A parking stand with a castor folds sideways by 90 degrees, and this plate is its hinge. It turns flat against a fixed plate. With the pivot as datum, y across and z up, two shoulder screws stand out of the fixed plate at (0, 0) and (0, 45), with 10 mm shoulders 10 long. Each also holds a 1.6 mm washer. A spring plunger with M10 thread, carried by the turning plate, drops into fixed holes at (-31.8, 31.8) for down and (-31.8, -31.8) for folded. A 40 mm square leg is welded to the outer face below z -25. The castor carries up to 1,090 N, 52 mm out from this plate's middle. Wet, gritty site; 300 a year.

The plate is a disc for the hinge that runs down into a tongue for the leg. I cut it from 8 mm S355: with a 1.6 mm washer it fills 9.6 of the 10 mm shoulder, so the screws can be tightened hard while the plate still turns.

The pivot hole is 10.3 mm. The second screw runs in a slot of 45 mm radius, 90 degrees long. It holds the plate flat at a second point and stops the stand at both ends. The M10 thread at (-31.8, 31.8) puts the plunger over the "down" hole, and a quarter turn brings it to the other.

The castor's load bends the plate with 1,090 x 52 = 56,700 N mm. Across about 110 mm of width that is 56,700 / (110 x 8² / 6) = 48 MPa. The disc's 64 mm radius leaves metal outside slot and thread. The tongue reaches z -100 and is 56 mm wide at its rounded foot, so the leg gets long welds on both sides. Zinc plating suits the sliding faces.

The part in CadQuery (millimetres):

```python
"""Stand quadrant."""

from math import acos, atan2, cos, hypot, sin, sqrt
import cadquery as cq

STAND_SLOT_R = 45
QUADRANT_T = 8
INDEXES = [(-STAND_SLOT_R / sqrt(2), s * STAND_SLOT_R / sqrt(2)) for s in (1, -1)]  # down, folded

# Direction from each centre to its tangent point on the right-hand flank
a = acos((64 - 10) / hypot(18, 90)) - atan2(90, 18)
top = (64 * cos(a), 64 * sin(a))
foot = (18 + 10 * cos(a), -90 + 10 * sin(a))

# Arc slot, 10.4 wide
r_in = STAND_SLOT_R - 10.4 / 2
r_out = STAND_SLOT_R + 10.4 / 2
slot = (
    cq.Workplane("YZ")
    .moveTo(r_out, 0)
    .threePointArc((r_out / sqrt(2), r_out / sqrt(2)), (0, r_out))
    .threePointArc((-10.4 / 2, STAND_SLOT_R), (0, r_in))
    .threePointArc((r_in / sqrt(2), r_in / sqrt(2)), (r_in, 0))
    .threePointArc((STAND_SLOT_R, -10.4 / 2), (r_out, 0))
    .close()
    .extrude(QUADRANT_T)
)

result = (
    cq.Workplane("YZ")
    .moveTo(-18, -100)
    .lineTo(18, -100)
    .tangentArcPoint(foot, relative=False)
    .lineTo(*top)
    .threePointArc((0, 64), (-top[0], top[1]))
    .lineTo(-foot[0], foot[1])
    .tangentArcPoint((-18, -100), relative=False)
    .close()
    .moveTo(0, 0)
    .circle(10.3 / 2)
    .moveTo(*INDEXES[0])
    .circle(10 / 2)
    .extrude(QUADRANT_T)
    .cut(slot)
)
```
